Design the fixed wall that separates the two air spaces in a rotary vane motor, 20,000 a year, for up to 1.05 MPa on either side at 5 to 60 °C. The chamber is 23 mm across and 14 mm long with 2 mm corners, round an 8.4 mm hub, and each end floor has a 4 mm pocket, 1.6 mm deep, 7.7 mm from the axis; 1.2 mm air holes enter the chamber wall 25 degrees either side of that line. A closed sealing frame 1.1 mm thick, with a 4.4 × 12.1 mm window that starts 5.7 mm from the axis, goes round the part and widens at each end into a 5.8 mm ring with a 3.85 mm hole, in line with the pocket, and the vane's 4.6 mm thick bumper, 5.7 to 8.7 mm from the axis, must come to rest 45 degrees either side of the part's centreline.

At proof pressure the wall is pushed sideways by 1.05 × 7.3 × 14 = 107 N. Two 3.85 mm pegs moulded on its ends take that into the pockets at 107/(2 × 11.6) = 4.6 MPa of shear. They cross the seal's gap and bear about 1.6 mm out from the body, so they also bend, at 53.5 × 1.6/5.6 = 15 MPa. Acetal yields at about 40 MPa at 60 °C and carries both, so no screw has to pierce the chamber.

The flanks lie at 45 degrees, offset by half the bumper's thickness, so the bumper lands flat. Further out the body is 7.8 mm wide. That covers about 20 degrees each side at the chamber wall and leaves the air holes, which begin at 22 degrees, open.

Grooves 1.6 mm wide hold the 1.1 mm frame and give it room to bulge when squeezed. The body is 12.2 mm long, so the 12.1 mm window grips it. Six small pockets thin the thick section against sink marks. The mould parts through the pegs, and the ends taper 1 degree from there.

The model, in CadQuery:

```python
"""Stopper. Origin on the shaft's axis, halfway along the chamber. Its flanks end the vane's swing."""

from math import radians, sin, tan
import cadquery as cq

LEAD_IN = 0.3
CAVITY_D = 23
CAVITY_L = 14
CAVITY_CORNER = 2
PAD_T = 4.6
BODY_SWING = 270
PEG_R = 7.7
PEG_D = 3.85
PEG_L = 1.4
STOPPER_L, STOPPER_W, STOPPER_NOSE, STOPPER_PLAY = 12.2, 7.8, 4.7, 0.1
GROOVE_W = 1.6
GROOVE_IN = 5.7
GROOVE_OUT = 10.1
CORING_Y, CORING_W, CORING_FLOOR, CORINGS = 2.2, 1.4, 9.7, ((-3.8, 1.6), (0, 3.8), (3.8, 1.6))
CORING_DRAFT = 0.7


def slope(angle):
    return tan(radians(angle))


flank = (360 - BODY_SWING) / 2
apex = PAD_T / 2 / sin(radians(flank))
nose, shoulder, side, end = (STOPPER_NOSE - apex) * slope(flank), (PEG_R - apex) * slope(flank), STOPPER_W / 2, STOPPER_L / 2
half = [(STOPPER_NOSE, nose), (PEG_R, shoulder), (PEG_R + shoulder - side, side), (CAVITY_D / 2, side - 0.1)]
drop = PEG_R * slope(1)

ends = (
    cq.Workplane("XZ")
    .polyline([(0, end - drop), (PEG_R, end), (2 * PEG_R, end - drop),
               (2 * PEG_R, drop - end), (PEG_R, -end), (0, drop - end)])
    .close()
    .extrude(STOPPER_W, both=True)
)

# The cavity, drawn in by the play
cavity = (
    cq.Workplane("XY")
    .cylinder(CAVITY_L - 2 * STOPPER_PLAY, CAVITY_D / 2 - STOPPER_PLAY)
    .edges("%CIRCLE")
    .fillet(CAVITY_CORNER - STOPPER_PLAY)
)

part = (
    cq.Workplane("XY")
    .polyline(half + [(x, -y) for x, y in half[::-1]])
    .close()
    .extrude(end, both=True)
    .intersect(ends)
    .intersect(cavity)
)

for middle in (GROOVE_IN - 1.5, GROOVE_OUT + 1.5):
    part = part.cut(cq.Workplane("XY").box(3, GROOVE_W, CAVITY_L).translate((middle, 0, 0)))

# The coring is widest at the nose and narrows to its floor
depth = CORING_FLOOR - STOPPER_NOSE
widening = 2 * depth * slope(CORING_DRAFT)
for z, length in CORINGS:
    coring = (
        cq.Workplane("YZ", origin=(STOPPER_NOSE, 0, 0))
        .pushPoints([(CORING_Y, z), (-CORING_Y, z)])
        .rect(CORING_W - 0.1 + widening, length - 0.1 + widening)
        .extrude(depth, taper=CORING_DRAFT)
    )
    part = part.cut(coring)

r, top = PEG_D / 2, CAVITY_L / 2 + PEG_L
peg = (
    cq.Workplane("XY", origin=(PEG_R, 0, end - 0.5))
    .circle(r)
    .extrude(top - (end - 0.5))
    .faces(">Z")
    .edges()
    .chamfer(LEAD_IN)
)

result = part.union(peg).union(peg.mirror("XY"))
```
